- Joins a toy gyroscope's flywheel to its 2 mm steel shaft and to the pinion that spins it up.
- Heights are from the rim of the lower bearing, 4.2 mm across, on which the rotor of about 60 g rests.
- Flywheel cup: a 1.3 mm web from 0.5 to 1.8 mm. Flywheel lid: 1.3 mm thick, underside at 3.1 mm, screwed to the cup. Both are plastic and must sit on the hub without play; their openings are yours to set.
- Pinion: 10 teeth, module 0.5, tip diameter 6.3 mm, pressed on the shaft, lower end at 5.9 mm. A gear that meshes with it passes over the hub at 8.4 mm.
- A fixed plate surrounds the hub from 6.8 to 8.1 mm, bore 9.6 mm.
- A hard pull puts 28 N mm through the pinion; 8,000 rpm.
- 50,000 a year.

The torque has to get from pinion to flywheel, and a press fit of plastic on a smooth 2 mm shaft is a poor way to carry 28 N mm time after time. So both joints are keyed. The pinion's teeth sit 2 mm deep in a toothed socket in the hub's top, and a 6.4 mm hexagon below drives the cup's web. The 1.95 mm bore, 5.9 mm long, only has to hold the hub in place and true.

Between hexagon and neck is an 11 mm flange, 1.4 mm thick. The gap between web and lid is 1.3 mm. A flange of just that size gives the lid's screws nothing to squeeze, and a few hundredths of scatter in the mouldings then leave the flywheel loose along the shaft. So the flange stands 0.1 mm higher than the lid's seat on the cup: the lid bows up by that much round the neck, and the screws clamp the flange. The lid centres on the 8.4 mm neck, which passes the fixed plate with 0.6 mm of room and ends 0.5 mm under the gear. I set the lid's opening at 8.36 mm and the web's at 6.38 mm across flats, 0.04 and 0.02 mm tight; the moulds are trimmed to that fit on the first hubs. A 4.2 mm foot rests on the bearing's rim.

I mould it in acetal, which runs on oiled brass with little wear.

The part in build123d (millimetres):

```python
"""Rotor hub. Takes the pinion's teeth above and drives the cup by a hexagon below, so no press fit carries the pull.
Z = 0 lies 7.3 mm below the rim of the lower bearing."""

import math
from build123d import *

DRAFT = 1
FINE = 0.6  # draft of ribs, bosses and bores
ON_STEEL = 0.05
UNDER_CATCH = 0.15  # radial room round the pinion's teeth in the socket
LEAD = 0.3  # lead-in chamfer
SHAFT_D = 2
EYELET_RIM = 4.2
EYELET_T = 0.3
PRESSURE_ANGLE, BACKLASH, DEDENDUM, ROOT_ROUND = 20, 0.1, 1.35, 0.3  # the last three in modules
PINION = (0.5, 10, 0.3, 1)


def pitch_r(gear):
    return gear[0] * gear[1] / 2


def lean(height, angle=DRAFT):
    return abs(height) * math.tan(math.radians(angle))


def polar(r, angle):
    return r * math.cos(math.radians(angle)), r * math.sin(math.radians(angle))


BEARING_Z = 7
ROTOR_Z = 2.4
ROTOR_WALL = 1.3
WEB_Z = 7.8
RING_T = 3
PAD_T = 1
PAD_SQUEEZE = 0.3
HUB_AF = 6.4
HUB_FLANGE = 11
HUB_D = 8.4
CLAMP = 0.1  # the flange is so much thicker than the gap between web and lid, for the lid's screws to squeeze
RING_Z = ROTOR_Z + ROTOR_WALL + PAD_T - PAD_SQUEEZE
LID_Z = RING_Z + 2 * RING_T
HUB_Z, MID_PINION_Z, HUB_TOP = BEARING_Z + EYELET_T, 13.2, 15.2
ARC = "arc"  # marks a point that an arc runs through


def outline(*points):
    """A closed outline in the open sketch, anticlockwise whichever way it is listed."""
    if sum(a[0] * b[1] - a[1] * b[0] for a, b in zip(points, points[1:] + points[:1])) < 0:
        points = points[::-1]
    with BuildLine() as line:
        for last, point, following in zip(points[-1:] + points[:-1], points, points[1:] + points[:1]):
            if len(point) == 3:
                ThreePointArc(last, point[:2], following)
            elif len(last) == 2:
                Line(last, point)
    make_face(line.edges())


def pad(z0, z1, draft=DRAFT, mode=Mode.ADD, on=Plane.XY, sketch=None):
    """Extrudes the last sketch from z0 to z1, narrowing toward z1."""
    prisms = extrude(sketch, abs(z1 - z0), mode=Mode.PRIVATE).solids()
    if draft:
        prisms = [prism.draft(prism.faces().filter_by(Plane.XY, reverse=True), Plane.XY, draft) for prism in prisms]
    add([on.location * Pos(0, 0, z0) * (prism if z1 > z0 else prism.mirror(Plane.XY)) for prism in prisms], mode=mode)


def turned(*points, arc=(0, 360), mode=Mode.ADD, on=Plane.XY):
    """Revolves an outline of (radius, z) about Z."""
    with BuildSketch(Plane.XZ) as section:
        outline(*points)
    solid = revolve(section.sketch, Axis.Z, arc[1] - arc[0], mode=Mode.PRIVATE)
    add(on.location * Rot(0, 0, arc[0]) * solid, mode=mode)


def peg(d, z0, z1, draft=FINE, lead=0, on=Plane.XY):
    """A round boss of diameter d at its root z0."""
    r, way = d / 2 - lean(z1 - z0, draft), math.copysign(1, z1 - z0)
    turned((0, z0), (d / 2, z0), *([(r, z1 - way * lead), (r - lead, z1)] if lead else [(r, z1)]), (0, z1), on=on)


def bore(d, z0, z1, draft=FINE, lead=0, on=Plane.XY):
    """A hole with its mouth at z0, of diameter d at its end z1."""
    r, way = d / 2 + lean(z1 - z0, draft), math.copysign(1, z1 - z0)
    turned((0, z0), *([(r + lead, z0), (r, z0 + way * lead)] if lead else [(r, z0)]), (d / 2, z1), (0, z1), mode=Mode.SUBTRACT, on=on)


def hexagon(across_flats):
    RegularPolygon(across_flats / 2, 6, major_radius=False)


def tip_r(gear):
    return pitch_r(gear) + gear[0] * (gear[3] + gear[2])


def root_r(gear):
    return pitch_r(gear) - gear[0] * (DEDENDUM - gear[2])


def teeth(gear, backlash=BACKLASH, grow=0):
    """An involute gear with rounded roots in the open sketch, with a tooth on +X."""
    module, count, shift, _ = gear
    angle = math.radians(PRESSURE_ANGLE)
    base, tip, root = pitch_r(gear) * math.cos(angle), tip_r(gear) + grow, root_r(gear) + grow
    foot = root + ROOT_ROUND * module

    def half(r):
        roll = math.acos(min(base / r, 1))
        return math.degrees((math.pi / 2 + 2 * shift * math.tan(angle) - backlash) / count + math.tan(angle) - angle - math.tan(roll) + roll)

    below = [(foot, ()), (base, ())] if foot < base - 0.1 else [(foot, ())]
    flank = [*below, (0.6 * below[-1][0] + 0.4 * tip, (ARC,)), (tip, ())]
    tooth = [(r, -half(r), mark) for r, mark in flank] + [(r, half(r), mark) for r, mark in flank[::-1]] + [(root, 180 / count, (ARC,))]
    outline(*[(*polar(r, a + k * 360 / count), *mark) for k in range(count) for r, a, mark in tooth])


def spline(mouth, floor):
    """A socket that takes a pinion's teeth."""
    with BuildSketch() as socket:
        teeth(PINION, -0.15, UNDER_CATCH)
    pad(mouth, floor, 0, Mode.SUBTRACT, sketch=socket.sketch)
    turned((0, mouth), (tip_r(PINION) + 0.5, mouth), (root_r(PINION) - 0.1, mouth - 0.5), (0, mouth - 0.5), mode=Mode.SUBTRACT)


flange = (WEB_Z + ROTOR_WALL, LID_Z + CLAMP)
with BuildPart() as hub:
    peg(HUB_FLANGE, *flange, 0)
    with BuildSketch():
        hexagon(HUB_AF)
    pad(WEB_Z, flange[0], 0)
    peg(EYELET_RIM, WEB_Z, HUB_Z)
    peg(HUB_D, LID_Z, HUB_TOP)
    spline(HUB_TOP, MID_PINION_Z)
    bore(SHAFT_D - ON_STEEL, MID_PINION_Z, HUB_Z, 0, LEAD)

result = hub.part
```
